A plug is held in its port by a post that the port's spring tab catches. Design the moving part that carries this post. Datum, mm: x forward from the stop face, z up from the plug's underside.

- Post: holding face at x 2.5, 2.65 wide, 2.6 long, 0.65 down, sloped towards the nose. It takes 90 N forwards. Released, it must be wholly above z 0.
- Pivot: Ø1 cross pin at x -1.5, z -0.2.
- Plug floor: top at z 0.8, with a window 5.0 wide from x -2.8 to 5.35.
- Two 0.4 steel plates, inner faces y ±3.65, move back 2.7 to work it. Each has a slot 1.2 high, its level roof at z 4.05 round x 3.9, then a ramp that turns the part 14.2°.
- Signal wires pass overhead, 3.5 wide together, lowest at z 2.8.

Tools open along one line. 200,000 a year.

I make this as one zinc casting, nickel plated, with the pivot drilled to 1.2 so that it turns freely on the pin.

The arm fills the window at 4.6 wide, 0.2 clear each side, and is 1.1 thick. The 90 N acts 0.875 below its middle: 79 N·mm gives 85 MPa, and tension adds 18. Cast zinc yields at about 220 MPa.

Two horns rise beside the wires, leaving 4.2 to 4.6 between them near the top. Their feet rest on the floor at z 0.8 and set how far the post hangs out. Each horn carries a 1.0 peg at x 3.9, z 3.5, under the slot's level roof. The pegs reach y ±4.6, 0.55 past the plates, so side play cannot unhook them.

At 14.2° the post's lowest corner is 0.34 above the underside. The post narrows towards the nose and slopes over 1.6 mm, which pushes the port's tab aside on insertion.

The model, in CadQuery:

```python
"""Latch."""

import math

import cadquery as cq

PLAY = 0.1
RUN = 0.2
WALL = 0.8
PIN_X = -1.5
PIN_Z = -0.2
TOOTH_X, TOOTH_L, TOOTH_W, TOOTH_H = 2.5, 2.6, 2.65, 0.65  # SFF-8432 latch post
ARM_W, ARM_T, ARM_END, HUB_R, PIVOT_D = 4.6, 1.1, TOOTH_X + TOOTH_L, 1.1, 1.2
HORN_X, PEG_X, PEG_Z, PEG_D, PEG_Y = (2.7, ARM_END), 3.9, 3.5, 1.0, 4.6  # the latch's horns, and their pegs in the cam slots
BLADE_Y = 3.65
BOTH = (1, -1)


def across(points, width=ARM_W):
    """A side outline of (x, z), extruded across the plug."""
    return cq.Workplane("XZ").polyline(points).close().extrude(width / 2, both=True)


# A lever on the cross pin, with the tooth below and two horns above, whose pegs run in the slider's cam slots
arm, horn = ARM_W / 2, BLADE_Y - RUN
half = [(arm, 0), (arm, WALL), (horn - PLAY, WALL), (horn, PEG_Z), (arm, PEG_Z), (arm - 0.2, ARM_T + 0.7), (arm - 1, ARM_T)]
latch = (
    cq.Workplane("YZ")
    .workplane(offset=HORN_X[0])
    .polyline(half + [(-y, z) for y, z in half[::-1]])
    .close()
    .extrude(HORN_X[1] - HORN_X[0])
)
for side in BOTH:
    peg = (
        cq.Workplane("XZ", origin=(PEG_X, side * (arm + RUN), PEG_Z))
        .circle(PEG_D / 2)
        .extrude(-side * (PEG_Y - arm - RUN))
    )
    latch = latch.union(peg)

lever = across([
    (PIN_X, PIN_Z),
    (PIN_X + HUB_R, PIN_Z),
    (PIN_X + HUB_R, 0),
    (ARM_END, 0),
    (ARM_END, ARM_T),
    (PIN_X, ARM_T),
])
pin = cq.Workplane("XZ", origin=(PIN_X, 0, PIN_Z))
hub = pin.circle(HUB_R).extrude(ARM_W / 2, both=True)
latch = latch.union(lever).union(hub)

tip = TOOTH_W / 2 - TOOTH_L / math.tan(math.radians(70))
tooth = (
    cq.Workplane("XY")
    .polyline([
        (TOOTH_X, -TOOTH_W / 2),
        (TOOTH_X + TOOTH_L, -tip),
        (TOOTH_X + TOOTH_L, tip),
        (TOOTH_X, TOOTH_W / 2),
    ])
    .close()
    .extrude(-TOOTH_H)
    .cut(across([(TOOTH_X + TOOTH_L, 0), (TOOTH_X + TOOTH_L, -TOOTH_H), (TOOTH_X + 1, -TOOTH_H)]))
)
pivot = pin.circle(PIVOT_D / 2).extrude(ARM_W / 2, both=True)

result = latch.union(tooth).cut(pivot)
```
